The panel closes the aisle end of a power module and carries its fans and pull handle. Datum: middle of the case's rear edge, underside; x right, y forward, z up, in mm.
- Front face y 152.5; fan faces y 151.
- Two 40 mm fans at x ±20, z 20, holes 32 apart, 3.9 tapping screws. At x 4, z 4 and 36, M2.5 handle screws replace them.
- Handle load: 80 N, in or out.
- Side walls: inner faces x ±59.8. M3 screws come through them, as (y, z): left (144, 8), (144, 29); right (144, 8), (144, 19).
- A latch strip, z 27 to 38, passes through at x 54 to 55. The panel stops it when its inner face reaches x 48.5.
- The right wall is open above z 30.5 from y 144; close it flush at x 61.
- Lamp holder: 4.5 hole at x 50, z 13.
- Air: 10 l/s. 20,000 a year.

Strength decides the material. The panel is held only at its sides, and 80 N near the middle gives about 2,260 Nmm beside the handle screws, where the grille leaves 17 mm of height. In 1.5 mm sheet that is about 360 MPa. I take S355 steel, which is just at yield there, and count on the screwed-on fan frames to bridge the slots; a pull test has to confirm it. It is stamped, folded and zinc plated.

Each grille has three ring slots, 4 mm wide, crossed by 1.6 mm spokes. It opens about 700 mm².

Tabs fold back inside both walls, with collars that give the screws 2.7 mm of thread. The right tab stops at z 23.5, below the latch strip. Above the strip's lower part, a separate ear folds back flush with the outside and closes the corner.

The latch slot runs from x 48.5, where its end is the stop, to 55.6, and is 12 high for the 11 mm strip.

The model, in CadQuery:

```python
"""Front panel."""

from math import cos, radians, tan
import cadquery as cq

WIDTH, HEIGHT, LENGTH = 122, 40, 152.5
SHEET = 1.2
SIDE, CASE_END = WIDTH / 2, 150.7
NOTCH_W = 81
THREAD = 3
COLLAR_H = 1.2
RIGHT_TAB_SCREWS, LEFT_TAB_SCREWS = [(144, 8), (144, 19)], [(144, 8), (144, 29)]
PANEL_T, PANEL_R, PANEL_HALF = 1.5, 1.5, 56.8
BEND = PANEL_R + PANEL_T  # outside radius
TAB_X = SIDE - SHEET  # outer face of the tabs
TAB_END, TAB_FOOT, LEFT_TAB_TOP, RIGHT_TAB_TOP, EAR_END, EAR_FOOT = 139, 3, 37.2, 23.5, 144.5, 30.5
GRILLE_RINGS, GRILLE_SLOT, SPOKE, PANEL_DIP = (4.8, 10.3, 15.8), 4, 1.6, 0.7
LAMP = (50, 13)
LAMP_HOLE = 4.5
FAN = 40
FAN_PITCH = 32
FAN_X = (-FAN / 2, FAN / 2)
FAN_Z = HEIGHT / 2
FAN_CLEAR = 4.2
FAN_SEATS = [(x + i * FAN_PITCH / 2, FAN_Z + k * FAN_PITCH / 2) for x in FAN_X for i in (-1, 1) for k in (-1, 1)]
POST_SEATS, FAN_SCREWS = FAN_SEATS[4:6], FAN_SEATS[:4] + FAN_SEATS[6:]
POST_HOLE = 2.7
LEAF_T = 1
LEAF_W = 11
LEAF_Z = 32.5
LEAF_ROOT = 96
LEAF_X = SIDE - 2 * SHEET - LEAF_T / 2
CRANK = 3.6
RELEASE = 5.5  # degrees that the latch strip swings about its root, to the end of the panel's slot
LATCH_SLOT = (LEAF_X - (CRANK + LEAF_T / 2) / cos(radians(RELEASE)) - (LENGTH - LEAF_ROOT) * tan(radians(RELEASE)), LEAF_X - CRANK + LEAF_T / 2 + 0.6)


def block(xs, ys, zs):
    return cq.Workplane("XY", origin=(xs[0], ys[0], zs[0])).box(
        xs[1] - xs[0], ys[1] - ys[0], zs[1] - zs[0], centered=False
    )


def collars(body, side, places, t):
    seats = cq.Workplane("YZ", origin=(side * TAB_X, 0, 0)).pushPoints(places)
    depth = -side * (t + COLLAR_H)
    posts = seats.circle((THREAD + t) / 2).extrude(depth)
    holes = seats.circle(THREAD / 2).extrude(depth)
    return body.union(posts).cut(holes)


panel = (
    cq.Workplane("XY")
    .moveTo(-TAB_X, TAB_END)
    .lineTo(-TAB_X, LENGTH - BEND)
    .tangentArcPoint((BEND, BEND))
    .lineTo(TAB_X - BEND, LENGTH)
    .tangentArcPoint((BEND, -BEND))
    .lineTo(TAB_X, TAB_END)
    .lineTo(TAB_X - PANEL_T, TAB_END)
    .lineTo(TAB_X - PANEL_T, LENGTH - BEND)
    .tangentArcPoint((-PANEL_R, PANEL_R))
    .lineTo(BEND - TAB_X, LENGTH - PANEL_T)
    .tangentArcPoint((-PANEL_R, -PANEL_R))
    .lineTo(PANEL_T - TAB_X, TAB_END)
    .close()
    .extrude(HEIGHT)
)

for xs, top in (((-SIDE, -PANEL_HALF), LEFT_TAB_TOP), ((PANEL_HALF, SIDE), RIGHT_TAB_TOP)):
    panel = panel.cut(block(xs, (TAB_END, LENGTH), (0, TAB_FOOT)))
    panel = panel.cut(block(xs, (TAB_END, LENGTH), (top, HEIGHT)))
panel = panel.cut(block((-NOTCH_W / 2, NOTCH_W / 2), (CASE_END, LENGTH), (HEIGHT - PANEL_DIP, HEIGHT)))

# the ear closes the corner beside the latch
ear = (
    cq.Workplane("XY", origin=(0, 0, EAR_FOOT))
    .moveTo(PANEL_HALF, LENGTH)
    .lineTo(SIDE - BEND, LENGTH)
    .tangentArcPoint((BEND, -BEND))
    .lineTo(SIDE, EAR_END)
    .lineTo(SIDE - PANEL_T, EAR_END)
    .lineTo(SIDE - PANEL_T, LENGTH - BEND)
    .tangentArcPoint((-PANEL_R, PANEL_R))
    .lineTo(PANEL_HALF, LENGTH - PANEL_T)
    .close()
    .extrude(HEIGHT - EAR_FOOT)
)
panel = panel.union(ear)

openings = cq.Sketch().push([(x, FAN_Z) for x in FAN_X])
for r in reversed(GRILLE_RINGS):
    openings = openings.circle(r + GRILLE_SLOT / 2).circle(r - GRILLE_SLOT / 2, mode="s")
for angle in (45, -45):
    openings = openings.rect(FAN, SPOKE, angle, mode="s")
openings = (
    openings.reset()
    .push(FAN_SCREWS).circle(FAN_CLEAR / 2).reset()
    .push(POST_SEATS).circle(POST_HOLE / 2).reset()
    .push([LAMP]).circle(LAMP_HOLE / 2).reset()
)
front = cq.Workplane("XZ", origin=(0, LENGTH, 0))
panel = panel.cut(front.placeSketch(openings).extrude(PANEL_T))

latch_slot = (
    cq.Workplane("XZ", origin=(sum(LATCH_SLOT) / 2, LENGTH, LEAF_Z))
    .rect(LATCH_SLOT[1] - LATCH_SLOT[0], LEAF_W + 1)
    .extrude(PANEL_T)
    .edges("|Y")
    .fillet(0.5)
)
panel = panel.cut(latch_slot)

panel = collars(panel, -1, LEFT_TAB_SCREWS, PANEL_T)
panel = collars(panel, 1, RIGHT_TAB_SCREWS, PANEL_T)

result = panel
```
